- Closes the neck of a 10 L laboratory carboy, and lets air in when eased half a turn.
- Datum: the neck's rim, measured downward.
- Neck thread: 83 mm buttress, 88 mm over the crests, pitch 8 mm, from 27 to 52 mm. Below it the neck widens from 60 mm down.
- Rim: sealing land from 66.6 to 69.4 mm diameter; bore 65 mm.
- Gasket: a soft flat ring, 58.5 × 74.5 × 4 mm, to be squeezed 0.5 mm by the rim. It must stay in the cap when the cap is off, and come out for washing.
- Turned by a gloved hand, up to 6 N m.
- Splashed by buffers, ethanol and bleach; used from −100 to 70 °C, and never autoclaved, as the vessel is HDPE.
- 20,000 a year.

Ethanol, bleach and use at up to 70 °C suit PP, injection moulded with an unscrewing core and a gate in the middle of the crown. But PP turns brittle near 0 °C, so a PP cap misses the need at −100 °C: a knock in the cold can crack it. It must be moulded in HDPE instead, which stays tough to about −100 °C and bears 70 °C and both liquids too, in a mould cut for HDPE's larger shrinkage. Skirt, crown and ceiling are about 3.5 mm thick.

The ceiling stops 3.5 mm above the rim when tight, which squeezes the 4 mm gasket by 0.5 mm. The skirt then ends 56 mm below the rim, 4 mm short of where the neck widens, so the gasket always lands first. About 2.9 turns of thread are engaged.

A ring under the crown, 60.6 mm across and 7 mm deep, stretches the gasket by 3.6% and so holds it without glue. It dips 3.5 mm into the neck with 2.2 mm of room all round.

For wet gloves the skirt has 24 ribs, 4.5 mm wide, out to nearly 100 mm diameter. Half a turn lifts the cap 4 mm, which clears the gasket from the rim and opens the air path.

The model, in CadQuery:

```python
"""Cap. Z runs upward from the skirt's lower edge; with the cap tight, the neck's rim is at Z = 56."""

import cadquery as cq

HEIGHT = 390
NECK_THREAD = 88
CAP_Z, CAP_WALL = 327, 3.5
CAP_H = HEIGHT - CAP_Z
CROWN_R, SKIRT_R, BAND_R = 42, 47.5, 50
BAND_H, SKIRT_H, CROWN_Z = 4, 39.5, 44
PANEL_R, PANEL_DEPTH, PIP_R = 31, 0.3, 2.5
CAP_RIBS, CAP_RIB_W = 24, 4.5
CAP_LEAD_IN, CAP_THREAD_END = 6, 37
GASKET_T = 4
KEEPER_R, KEEPER_H, KEEPER_WALL = 30.3, 7, 2  # the ring that the gasket is stretched over, by 3.5%
CEILING = CAP_H - CAP_WALL


def section(*corners):
    """Half section about Z, through corners (r, z) or (r, z, fillet radius)."""
    points = [corner[:2] for corner in corners]
    half = cq.Sketch().polygon(points + points[:1])
    for r, z, *radius in corners:
        if radius:
            half = half.reset().vertices(cq.selectors.NearestToPointSelector((r, z, 0))).fillet(radius[0])
    return half.reset()


def turned(*corners):
    """The half section through the corners, revolved about Z."""
    return cq.Workplane("XZ").placeSketch(section(*corners)).revolve(360, (0, 0, 0), (0, 1, 0))


thread, crown_in = NECK_THREAD / 2, CROWN_R - CAP_WALL
rib = turned((0, BAND_H - 1), (CAP_RIB_W / 2, BAND_H - 1), (CAP_RIB_W / 2 - 0.3, SKIRT_H - 0.3, 1.7), (0, SKIRT_H - 0.3))
ribs = (
    cq.Workplane("XY")
    .polarArray(BAND_R - 0.2 - CAP_RIB_W / 2, 0, 360, CAP_RIBS)
    .eachpoint(lambda loc: rib.val().moved(loc))
)
body = turned(
    (0, CAP_H), (PIP_R, CAP_H), (PIP_R + 0.5, CAP_H - PANEL_DEPTH), (PANEL_R, CAP_H - PANEL_DEPTH), (PANEL_R + 0.5, CAP_H), (CROWN_R, CAP_H, 1.5), (CROWN_R + 0.4, CROWN_Z, 1),
    (SKIRT_R - 0.4, SKIRT_H), (SKIRT_R, BAND_H), (BAND_R - 0.1, BAND_H), (BAND_R, 0), (0, 0))
cavity = turned(
    (0, 0), (thread + 1.6, 0), (thread + 1.4, CAP_LEAD_IN - 3), (thread, CAP_LEAD_IN), (thread, CAP_THREAD_END),
    (crown_in + 0.4, CROWN_Z - 1.5, 2), (crown_in, CEILING, 0.5), (KEEPER_R, CEILING), (KEEPER_R - 0.05, CEILING - GASKET_T - 1), (KEEPER_R - 0.6, CEILING - KEEPER_H),
    (KEEPER_R - KEEPER_WALL + 0.2, CEILING - KEEPER_H), (KEEPER_R - KEEPER_WALL, CEILING, 1), (0, CEILING))

result = body.union(ribs).cut(cavity)
```
